Where a robot's cable duct meets its swinging upper arm, the harness crosses from one to the other through an open joint. I need something to keep grinding dust and splash out of that gap.

Take the end face of the arm's hub as zero. The hub is Ø152 outside with a Ø128 bore. The duct's flat face stands 4 mm away on the same axis, also Ø152, and its cable opening stays inside Ø119. The arm swings through 225° at up to 175°/s while the duct stands still. The faces may sit up to 1 mm off centre to each other. There is no pressure and no grease to hold back, and the drag must stay negligible. We build 400 robots a year, with one joint of this kind in each.

The joint needs a light wiper that follows a 4 mm gap, not a pressure seal. A flat ring of closed-cell foam does that: it takes up hardly any water, and cast faces need no fine finish for it. It is 6 mm thick when free, so the gap squeezes it by a third and it keeps touching if the gap varies.

The ring is Ø130 inside and Ø150 outside. That leaves 1 mm to each edge of the hub's face, so it doesn't hang over when the parts sit 1 mm off centre. It is glued to the standing duct and the hub slides on it, at 0.075 m x 3.05 rad/s = 0.23 m/s at most.

A plain ring is laser cut from sheet with no tool to pay for.

The part in FreeCAD (millimetres):

```python
"""Hub seal. Closed-cell foam, drawn free; the arm's hub squeezes it by a third.

z = 6 is the face glued to the duct, so z = 0 lies 2 mm inside the hub's end face, the brief's zero.
"""

import FreeCAD as App
import Part
from FreeCAD import Vector

FOAM = 6
HUB_D = 152
HUB_BORE = 128

HUB_SEAL = (HUB_BORE + 2, HUB_D - 2)

outer = Part.makeCylinder(HUB_SEAL[1] / 2, FOAM)
bore = Part.makeCylinder(HUB_SEAL[0] / 2, FOAM + 2, Vector(0, 0, -1))

result = outer.cut(bore)
Part.show(result)
```
